Two idler gears pass the drive down each of a crawler's four legs, eight per crawler and 960 a year. One design must serve both places.

They mesh at module 1.5 and 20 degrees. The upper idler runs with a 28-tooth gear at 46.5 mm centres and with the lower idler at 51 mm. The lower one also runs with a 35-tooth gear at 51.75 mm. Each turns on a fixed, hardened 8 mm pin held at both ends.

From the case's floor, the neighbouring gears lie between 1.5 and 11.5 mm, and the cover's inner face is at 12.5 mm. The case wall is 28.5 mm from the pin's axis.

The tangential tooth force reaches 740 N at each mesh, in both directions, so the pin takes 1,480 N. Speed is about 20 rpm. The case is packed with grease.

The centre distances fix 34 teeth. The outside diameter is then 54 mm, which leaves 1.5 mm to the case wall.

An idler's teeth bend both ways in every turn, so I use quenched and tempered 42CrMo4. At 10 mm of face width the root stress is about 740 / (10 × 1.5 × 0.37) = 133 MPa. The blank is turned, and the teeth are hobbed with the gear held on its bore, so they run true to the bearing.

With 1,480 N at slow speed on an 8 mm pin, a drawn-cup needle bearing 8 × 12 × 10 fits inside the gear's own width. It sees 1,480 / (8 × 10) = 19 MPa. The bore is 0.02 mm under 12 mm to grip the cup.

An 18 mm hub stands out past the teeth on both sides and stops 0.2 mm short of floor and cover. It places the gear endways, so no washers are needed.

The part in FreeCAD (millimetres):

```python
"""Leg idler, built about its pin's axis. The case's floor is at z = 106.5, and the cover's inner face at z = 119."""

import math
import FreeCAD as App
import Part
from FreeCAD import Vector

END_FLOAT = 0.2  # gap at each end of the hub, to floor and cover
CUP_IN_STEEL = 0.02
LEAD_IN = 0.4
MODULE = 1.5
LEG_TEETH = (28, 34, 34, 35)
LEG_FLOOR = 106.5
LEG_SEAM = 119
LEG_GEAR_X = 108
LEG_GEAR_W = 10


def polar(r, angle):
    return Vector(r * math.cos(math.radians(angle)), r * math.sin(math.radians(angle)), 0)


def seat(body, place, d, depth, lead=LEAD_IN):
    """A bore with a lead-in; here it is 12 N6, a press fit for the bearing's cup."""
    down = Vector(0, 0, -1)
    tool = Part.makeCylinder(d / 2, depth, place, down)
    tool = tool.fuse(Part.makeCone(d / 2 + lead, d / 2, lead, place, down))
    return body.cut(tool)


def backlash(module):
    return 0.08 * module


def flank(module, teeth):
    """Radius and half angle of a 20 degree involute tooth at its foot, middle and tip."""
    pitch = module * teeth / 2
    base, involute = pitch * math.cos(math.radians(20)), lambda a: math.tan(a) - a
    foot, tip = max(base, pitch - 1.25 * module), pitch + module
    half = (math.pi * module / 2 - backlash(module)) / (2 * pitch) + involute(math.radians(20))
    return [(r, math.degrees(half - involute(math.acos(base / r)))) for r in (foot, 0.6 * foot + 0.4 * tip, tip)]


def spur(module, teeth):
    """A gear's outline, with a tooth on +x."""
    root, side = module * (teeth / 2 - 1.25), flank(module, teeth)
    foot, wide = side[0]
    edges = []
    for k in range(teeth):
        turn = 360 * k / teeth
        rise = [polar(r, turn - a) for r, a in side]
        fall = [polar(r, turn + a) for r, a in reversed(side)]
        root_start, root_end = polar(root, turn + wide), polar(root, turn + 360 / teeth - wide)
        if foot > root + 1e-6:
            edges.append(Part.makeLine(polar(root, turn - wide), rise[0]))
        edges.append(Part.Arc(*rise).toShape())
        edges.append(Part.makeLine(rise[-1], fall[0]))
        edges.append(Part.Arc(*fall).toShape())
        if foot > root + 1e-6:
            edges.append(Part.makeLine(fall[-1], root_start))
        edges.append(Part.makeLine(root_start, root_end))
    return Part.Face(Part.Wire(edges))


teeth = LEG_TEETH[1]
start = LEG_GEAR_X
width = LEG_GEAR_W
floor = LEG_FLOOR
roof = LEG_SEAM

gear = spur(MODULE, teeth).translated(Vector(0, 0, start)).extrude(Vector(0, 0, width))
hub = Part.makeCylinder(9, roof - floor - 2 * END_FLOAT, Vector(0, 0, floor + END_FLOAT))
gear = gear.fuse(hub).removeSplitter()
gear = seat(gear, Vector(0, 0, roof - END_FLOAT), 12 - CUP_IN_STEEL, roof - floor)  # drawn cup needle bearing 8 x 12

result = gear.removeSplitter()
Part.show(result)
```
